- A camera looks out through this piece from inside a dry hull.
- It lies in a flat-bottomed pocket of 52.6 x 76.6 with corners of 7.3 radius.
- The opening behind it, on the same centre, is 28 x 53.
- An O-ring of 1.5 cord lies in a groove of the pocket's floor, on a rounded rectangle of 33 x 58.
- Six M3 threads in the floor, 6.5 deep: 21 to each side of the centre, at heights of -32, 0 and 32.
- Water presses on the outside with 0.49 MPa.
- 150 a year.

Acrylic is clear and polishes well after milling, and a flat plate needs no mould. At 6 mm thick, over a 28 mm span, the pressure bends it at 0.6 x 0.49 x 28² / 6² = 6.4 MPa, which acrylic can bear for long dives.

The plate is 52 x 76 with corners of 7, so it has 0.3 of play all round. What cracks acrylic is a tight screw, so the screws shouldn't clamp it. Each hole is 4.7 across, to take a steel sleeve of 4.5, and is counterbored to 6.4 for the screw's head. That leaves 4.5 of thickness under the head. A sleeve of the same length takes the tightening, and the plate only has to hold the O-ring down. The outer edge has a 1 mm chamfer.

CAD program (CadQuery, mm):

```python
"""Window."""

import cadquery as cq

WINDOW_W = 52
WINDOW_H = 76
WINDOW_T = 6
WINDOW_SCREWS = [(s * 21, z) for s in (1, -1) for z in (-32, 0, 32)]
WINDOW_SLEEVE = (4.5, 3.2, 4.5)  # the screws tighten on steel sleeves, so the acrylic bears only the O-ring's 7 MPa under their heads

window = (
    cq.Workplane("XY")
    .box(WINDOW_W, WINDOW_H, WINDOW_T, centered=(True, True, False))
    .edges("|Z")
    .fillet(7)
    .faces(">Z")
    .edges()
    .chamfer(1)
    .faces(">Z")
    .workplane()
    .pushPoints(WINDOW_SCREWS)
    .cboreHole(WINDOW_SLEEVE[0] + 0.2, 6.4, WINDOW_T - WINDOW_SLEEVE[2])
)

result = window
```
